The idler turns the chain round at the free end of a crawler's track. Distances across are from the wheel's middle plane.

- The chain has a pitch of 135 mm, and its pins run round the wheel at a radius of 225 mm. Its two rails lie from 24 to 58 mm, 39 mm inside the pin line; bushings of 41 mm diameter join them.
- The wheel has to guide the chain sideways.
- It turns in oil on two pressed-in bushes, 60 mm outside and 40 mm long, with 72 mm flanges seated at 49 mm.
- On each side a face seal sits in a 10° cone, 102 mm wide at its mouth and 13 mm deep, opening at 62 mm.
- The frame leaves 60 mm each side for the rim.
- Load: 101 kN toward the axle, with grit on the treads.
- 400 a year.

The rails form a polygon on the wheel. Halfway along a link the pin line is 214.6 mm from the axis, so the treads get a radius just under 214.6 − 39: 175.5 mm. A middle flange, 40 mm wide, runs between the rails with 4 mm of play each side. At a radius of 190 mm it stays 4 mm below the bushings as they come on from a straight run.

A solid wheel would be needlessly heavy, so it is sand-cast in 42CrMo4 round a core. Two 8 mm webs remain, centred 41 mm out, right under the middle of each rail. Three 30 mm holes in each web hold the core and let its sand out; those of one web stand between those of the other.

The casting is quenched and tempered. Treads, seal cones and bush seats are then turned, the treads induction-hardened against grit, and the bore ground. Between the bushes it widens to 66 mm as an oil store.

CAD program (OpenSCAD, mm):

```openscad
// Idler wheel.

$fn = 180;

SEAT_RAMP = 10;
IDLER_R = 175.5;
IDLER_HALF = 55;
IDLER_FLANGE_R = 190;  // the flange stays 4 clear of the bushings on a straight run
IDLER_FLANGE_HALF = 20;
IDLER_TIP_HALF = 16;
IDLER_RIM_R = 153;
IDLER_WEB = 45;
IDLER_HUB_R = 66;

// cored out
IDLER_ROOM_INNER = 50;
IDLER_ROOM_OUTER = 161;
IDLER_ROOM_HALF = 37;
IDLER_ROOM_CORNER = 14;

// between the bushes
OIL_ROOM_R = 33;
OIL_ROOM_HALF = 8;

CORE_HOLES = 3;
CORE_HOLE_D = 30;
CORE_HOLE_R = 104;
IDLER_BUSH_D = 60;
IDLER_SEAT = 49;
IDLER_SEAL_D = 102;
IDLER_SEAL_LENGTH = 13;
IDLER_HUB = IDLER_SEAT + IDLER_SEAL_LENGTH;

eps = 0.01;

// The mirror image of a profile (r, z) across z = 0, in reverse order.
function mirrored(half) = [for (i = [len(half) - 1 : -1 : 0]) [half[i][0], -half[i][1]]];

function seat_radius(d, depth) = d / 2 - depth * tan(SEAT_RAMP);

// The cone that takes one half of a face seal, as (r, z) from its floor to its chamfered mouth.
function seal_seat(lead = 1) =
    let (chamfered = lead / (1 - tan(SEAT_RAMP)))
    [
        [seat_radius(IDLER_SEAL_D, IDLER_SEAL_LENGTH), IDLER_SEAT],
        [seat_radius(IDLER_SEAL_D, chamfered), IDLER_HUB - chamfered],
        [IDLER_SEAL_D / 2 + lead, IDLER_HUB]
    ];

// The side of the idler from its hub's face to its rim.
idler_skin = [
    [IDLER_HUB_R - 2, IDLER_HUB],
    [IDLER_HUB_R, IDLER_WEB],
    [IDLER_RIM_R - 3, IDLER_WEB],
    [IDLER_RIM_R, IDLER_HALF]
];

// The bevel of the flange.
idler_flange = [
    [IDLER_FLANGE_R - 5, IDLER_FLANGE_HALF],
    [IDLER_FLANGE_R - 1, IDLER_TIP_HALF]
];

bore = IDLER_BUSH_D / 2;

half = concat(
    [[bore, IDLER_SEAT - 1], [bore + 1, IDLER_SEAT]],
    seal_seat(),
    idler_skin,
    [[IDLER_R, IDLER_HALF], [IDLER_R, IDLER_FLANGE_HALF]],
    idler_flange
);

oil_room = [
    [bore, -OIL_ROOM_HALF],
    [OIL_ROOM_R, 3 - OIL_ROOM_HALF],
    [OIL_ROOM_R, OIL_ROOM_HALF - 3],
    [bore, OIL_ROOM_HALF]
];

module idler_room() {
    translate([(IDLER_ROOM_INNER + IDLER_ROOM_OUTER) / 2, 0])
        offset(r = IDLER_ROOM_CORNER, $fn = 48)
            square([
                IDLER_ROOM_OUTER - IDLER_ROOM_INNER - 2 * IDLER_ROOM_CORNER,
                2 * (IDLER_ROOM_HALF - IDLER_ROOM_CORNER)
            ], center = true);
}

module core_holes() {
    for (side = [-1, 1], k = [0 : CORE_HOLES - 1])
        rotate([0, 0, (side > 0 ? 180 / CORE_HOLES : 0) + k * 360 / CORE_HOLES])
            translate([CORE_HOLE_R, 0, side * IDLER_HUB / 2])
                cylinder(d = CORE_HOLE_D, h = IDLER_HUB + 2 * eps, center = true, $fn = 96);
}

difference() {
    rotate_extrude()
        difference() {
            polygon(concat(half, [[IDLER_FLANGE_R, 0]], mirrored(half), oil_room));
            idler_room();
        }
    core_holes();
}
```
